Design the piece that holds a soft silicone lip on the bellows of a vacuum cup for bags: it is pressed in from below by hand, comes out again with a hand pull, but must stand 41 N when the cup is torn off its load. It catches on the upper face of a ridge inside the bellows, our datum; the ridge is 2.2 mm thick with an 11.5 mm bore, and the room above it is 15 mm across. The lip's floor, with an 11.5 mm hole, lies from 2.5 to 3.5 mm below the datum and has a soft ring reaching down to 3.9 mm, which should end up pressed by 0.2 mm; the mouth around it is 22 mm across and the lip's rim is 7.4 mm down. Air needs a 5 mm bore through the middle, and film sucked against the piece must not close it. Yearly need: 20,000.

A spool does the job: flange below, neck through lip and ridge, barb on top. I mould it in acetal, stiff and slippery enough to snap into a soft ridge, with two slides for the undercut between flange and barb.

The neck is 11.5 mm across and 3.7 mm long from flange to barb, which presses the soft ring by 0.2 mm. The barb stands out 0.8 mm. Allowing for the ridge's rounded edge, 41 N bears on about 24 mm², or 1.7 MPa. A lead-in of about 15 degrees over the barb's 4.5 mm lets a hand push it home.

The flange is 20 mm across, which leaves 1 mm all round in the mouth, and 1.3 mm thick, so it stays 2.4 mm behind the rim. Its lower edges are rounded where film touches. The hole is 6.6 mm, and four slots, 1.5 mm wide and cut right through the flange, lead air in from its edge when film covers the hole.

The part in CadQuery (millimetres):

```python
"""Retainer 41. Origin: the middle of the flange's upper face, 3.7 mm below the datum on the ridge; Z points up into the bellows."""

from math import radians, sin, tan
import cadquery as cq

CUPS = (41, 34)
SOFT_R, CATCH_R = 0.3, 0.2  # small radii of all moulded pieces
FOOT_GROOVE = {41: 1.8, 34: 1.5}
RIDGE = {41: 2.2, 34: 2}
LIP_HEIGHT = {41: 9.2, 34: 7.8}
FLOOR = 1
OVERTRAVEL = 0.3  # room between the lip's floor and the ridge above it
CUSHION_HEIGHT = 0.4
CUSHION_PRESS = 0.2
FLANGE_D = {41: 20, 34: 16.6}
FLANGE = 1.3
FLANGE_R = 0.8
HOLE_D = {41: 6.6, 34: 5.5}
NECK_D = {41: 11.5, 34: 9.5}
NECK_BORE = {41: 8.5, 34: 7}
NECK_R = 0.4
SLOTS, SLOT_TURN = 4, 45
SLOT_WIDTH = {41: 1.5, 34: 1.3}
BARB = {41: 0.8, 34: 0.7}  # the lip lets go of its load before the barb lets go of the ridge
BARB_HEIGHT = {41: 4.5, 34: 4}  # a lead-in of 15 degrees
BARB_LAND = 0.3
DRAFT = 1
FOOT_DEPTH = {c: FOOT_GROOVE[c] + RIDGE[c] for c in CUPS}
FLOOR_Z = {c: LIP_HEIGHT[c] - FOOT_DEPTH[c] - OVERTRAVEL - FLOOR for c in CUPS}
RETAINER_Z = {c: FLOOR_Z[c] - CUSHION_HEIGHT + CUSHION_PRESS for c in CUPS}
NECK_HEIGHT = {c: LIP_HEIGHT[c] - FOOT_GROOVE[c] - RETAINER_Z[c] for c in CUPS}


def slope(angle):
    return tan(radians(angle))


cup = 41

flange, neck, bore, hole, thick = FLANGE_D[cup] / 2, NECK_D[cup] / 2, NECK_BORE[cup] / 2, HOLE_D[cup] / 2, FLANGE
catch, top, barb = NECK_HEIGHT[cup], NECK_HEIGHT[cup] + BARB_HEIGHT[cup], neck + BARB[cup]

# Flange, rounded where film touches it, with the root of the neck
mid = NECK_R * (1 - sin(radians(45)))  # from the root's corner to the middle of its fillet, along each axis
part = (
    cq.Workplane("XZ")
    .moveTo(hole, 0)
    .lineTo(hole + thick * slope(DRAFT), -thick)
    .lineTo(flange - thick * slope(DRAFT), -thick)
    .lineTo(flange, 0)
    .lineTo(neck + NECK_R, 0)
    .threePointArc((neck + mid, mid), (neck, NECK_R))
    .lineTo(bore, NECK_R)
    .threePointArc((bore - mid, mid), (bore - NECK_R, 0))
    .close()
    .revolve(360, (0, 0, 0), (0, 1, 0))
)
part = part.faces("<Z").edges(cq.selectors.RadiusNthSelector(-1)).fillet(FLANGE_R)
part = part.faces("<Z").edges(cq.selectors.RadiusNthSelector(0)).fillet(SOFT_R)

# Slots keep the air way open under film; each bar cuts two of them
bar = cq.Workplane("XY").box(2 * FLANGE_D[cup], SLOT_WIDTH[cup], 2 * thick)
for k in range(SLOTS // 2):
    part = part.cut(bar.rotate((0, 0, 0), (0, 0, 1), SLOT_TURN + k * 360 / SLOTS))

# Neck, and the barb with its lead-in
barbed_neck = (
    cq.Workplane("XZ")
    .moveTo(bore, 0)
    .lineTo(neck, 0)
    .lineTo(neck, catch - CATCH_R)
    .tangentArcPoint((CATCH_R, CATCH_R))
    .lineTo(barb, catch)
    .lineTo(barb, catch + BARB_LAND)
    .lineTo(neck - SOFT_R, top)
    .lineTo(bore + top * slope(DRAFT), top)
    .lineTo(bore, NECK_R)
    .close()
    .revolve(360, (0, 0, 0), (0, 1, 0))
)

result = part.union(barbed_neck)
```
